The force coil of a precision balance moves in a ring-shaped magnetic gap. This part carries the flux from the magnet's underside round to the outside of that gap. Heights are from its mounting face on the base.

- Base: an 8.0 mm hole on the coil's axis, and 3.4 mm holes 18 mm ahead and behind, through 3.5 mm.
- Magnet: samarium-cobalt disc 22 x 10 mm, underside at 4.5 mm, to be held central.
- Pole plate on the magnet: 23 mm across, 5 mm thick. About 0.3 T is wanted around it.
- Coil: 29 mm across, from 13.2 to 22.2 mm, moving 0.95 mm up and down and 0.15 mm sideways without touching.
- A 1.5 mm lid and two M3 studs, 18 mm left and right, go on top. A lever passes at 28.5 mm and dips up to 1.2 mm.
- A thermistor, 2.4 x 10 mm, must sense the magnet's temperature from below; its leads leave on the left.
- The cell block ends 22.5 mm ahead of the axis.
- We need 3,000 a year.

A magnetic return path with an even gap all round is a round cup, so it is turned, from free-cutting steel that carries flux well. Nickel, 8 µm thick, keeps rust out of the gap.

The 30.4 mm bore leaves the coil 0.7 mm a side. The gap's flux is about 0.3 T x π x 26.7 x 5 mm = 126 µWb, but the floor carries all of the magnet's flux, with what strays to wall and lid. From samarium-cobalt that is at most about 1.1 T x π x 11² mm² = 418 µWb. At the magnet's edge it passes through π x 22 x 4.5 = 311 mm² of floor, which makes 1.3 T at most, still below the 1.5 T or so at which this steel begins to saturate. The outside is 42 mm: that leaves a 5.8 mm wall, enough for M3 threads in both ends, and 1.5 mm to the cell block.

The magnet sits in a recess 22.1 mm wide and 0.5 mm deep. Underneath, a pilot 2.5 mm long centres the yoke in the base's hole. At 25 mm high, the cup covers the coil through its whole swing and leaves 2 mm between lid and lever at rest.

A 2.5 mm hole runs 18 mm in from the left through the middle of the floor, which puts the thermistor under the magnet.

The model, in CadQuery:

```python
"""Yoke."""

import cadquery as cq

YOKE_D = 42
YOKE_BORE = 30.4
YOKE_H = 25
YOKE_FLOOR = 5
YOKE_SCREW_R = 18
PILOT_D = 8
PILOT_L = 2.5
PROBE_D = 2.4
PROBE_Z = 2.25
PROBE_DEPTH = 18
MAGNET_D = 22
MAGNET_SEAT = 0.5
SIDES = (-1, 1)
PITCH = {3: 0.5, 4: 0.7, 8: 1.25}


def tapped(size, length):
    return drilled({3: 2.5, 4: 3.3, 8: 6.8}[size], length + 4 * PITCH[size], tap=size, tap_depth=length)


def drilled(d, depth, tap=None, tap_depth=0):
    """What drill and tap take away."""
    r = d / 2
    mouth = [(tap / 2, 0), (tap / 2, tap_depth), (r, tap_depth)] if tap else [(r, 0)]
    return turned([(0, 0), *mouth, (r, depth), (0, depth + 0.6 * r)])


def turned(profile):
    return cq.Workplane("XZ").polyline(profile).close().revolve(360, (0, 0, 0), (0, 1, 0))


MAGNET_FIT = MAGNET_D / 2 + 0.05
YOKE_PILOT = [(PILOT_D / 2 - 0.4, -PILOT_L), (PILOT_D / 2 - 0.015, 0.4 - PILOT_L), (PILOT_D / 2 - 0.015, 0), (YOKE_D / 2, 0)]
YOKE_INSIDE = [(YOKE_BORE / 2, YOKE_H), (YOKE_BORE / 2, YOKE_FLOOR), (MAGNET_FIT, YOKE_FLOOR), (MAGNET_FIT, YOKE_FLOOR - MAGNET_SEAT)]

yoke = turned([(0, -PILOT_L), *YOKE_PILOT, (YOKE_D / 2, YOKE_H), *YOKE_INSIDE, (0, YOKE_FLOOR - MAGNET_SEAT)])

screw_up = tapped(3, 8)
screw_down = screw_up.rotate((0, 0, 0), (1, 0, 0), 180)
for s in SIDES:
    yoke = yoke.cut(screw_up.translate((0, s * YOKE_SCREW_R, 0)))
    yoke = yoke.cut(screw_down.translate((s * YOKE_SCREW_R, 0, YOKE_H)))

# takes the thermistor under the magnet
probe = drilled(PROBE_D + 0.1, PROBE_DEPTH).rotate((0, 0, 0), (0, 1, 0), 90)
yoke = yoke.cut(probe.translate((-YOKE_D / 2, 0, PROBE_Z)))

result = yoke
```
